Beside a welding robot's turret, a carrier must hold a 9 kg wire spool on its outer side and a 4.5 kg wire feeder on its inner side, on 1,500 robots a year, with up to 2 g sideways when the turret starts or stops. The turret offers two M10 threads 106 mm apart behind 45 mm standoffs; from their midpoint, the spool's three M8 threads lie on a 70 mm circle centred 118 mm back and 209 mm up, one of them at the top, the feeder's four M8 at 90 and 160 mm back and 324 and 379 mm up. A grease port 17 mm above the midpoint must stay in reach, and a motor comes within 10 mm of the carrier's inner face.

With a motor 10 mm away, there is no room for ribs or flanges on the inside, and the spool covers the outside. So the rack is one flat plate, stiff by thickness alone: 8 mm of S235, laser cut and zinc plated, with no bend or weld.

Spool and feeder press sideways with 13.5 × 9.81 × 2 = 265 N, about 260 mm above the mounting screws; with the plate's own 4.6 kg that makes 85 N m. At those screws the plate is 158 mm wide, less two 11 mm holes. Its section modulus there is 136 × 8² / 6 = 1,450 mm³, which gives 59 MPa, and more close to the standoffs.

The outline is broad at the turret and leans back to where spool and feeder hang, 272 mm long and 418 mm high in all. Inner corners are rounded by up to 40 mm.

Holes are 11 mm for the M10 screws and 9 mm for the M8. A 26 mm hole in front of the grease port lets the gun's nozzle through, so the rack stays on during service.

CAD program (OpenSCAD, mm):

```openscad
// Spool rack. x runs forward, y up and z toward the turret, from the outer face at z = 0.
// The midpoint of the two mounting screws is at x = 0, y = 291.

$fn = 96;
eps = 0.01;

// ISO 273
CLEARANCE_M8 = 9;
CLEARANCE_M10 = 11;

function polar(r, angle, at = [0, 0]) = at + r * [cos(angle), sin(angle)];

function ring(d, count, start = 0, at = [0, 0]) =
    [for (k = [0 : count - 1]) polar(d / 2, start + 360 * k / count, at)];

function grid(us, vs) = [for (u = us, v = vs) [u, v]];

J1_INLET = [[0, 308]];
EYE_PADS = grid([-53, 53], [291]);
RACK_T = 8;
// x, y, corner radius
RACK = [
    [72, 272, 10], [72, 330, 20], [0, 470, 40],
    [0, 590, 10], [-70, 590, 10], [-70, 690, 10],
    [-200, 690, 10], [-200, 450, 40], [-72, 272, 10]
];
SPOOL_AT = [-118, 500];
SPOOL_BOLTS = ring(70, 3, 90, SPOOL_AT);
FEEDER_BOLTS = grid([-160, -90], [615, 670]);

function xy(p) = [p[0], p[1]];
function unit(v) = v / norm(v);

// Arc of radius r at corner p, between the neighbouring corners a and b.
function corner_arc(a, p, b, r) =
    let (
        u = unit(a - p),
        v = unit(b - p),
        half = acos(u * v) / 2,
        centre = p + unit(u + v) * r / sin(half),
        from = p + u * r / tan(half) - centre,
        start = atan2(from[1], from[0]),
        turn = sign(u[1] * v[0] - u[0] * v[1]) * (180 - 2 * half),
        steps = ceil($fn * abs(turn) / 360)
    )
    [for (k = [0 : steps]) polar(r, start + turn * k / steps, centre)];

// A face through points [x, y, corner radius].
module outline(points) {
    n = len(points);
    polygon([
        for (i = [0 : n - 1])
            each corner_arc(xy(points[(i + n - 1) % n]), xy(points[i]),
                            xy(points[(i + 1) % n]), points[i][2])
    ]);
}

module holes(points, d) {
    for (p = points)
        translate([p[0], p[1], -eps])
            cylinder(d = d, h = RACK_T + 2 * eps);
}

difference() {
    linear_extrude(height = RACK_T)
        outline(RACK);
    holes(EYE_PADS, CLEARANCE_M10);
    holes(SPOOL_BOLTS, CLEARANCE_M8);
    holes(FEEDER_BOLTS, CLEARANCE_M8);
    holes(J1_INLET, 26);  // for the grease gun
}
```
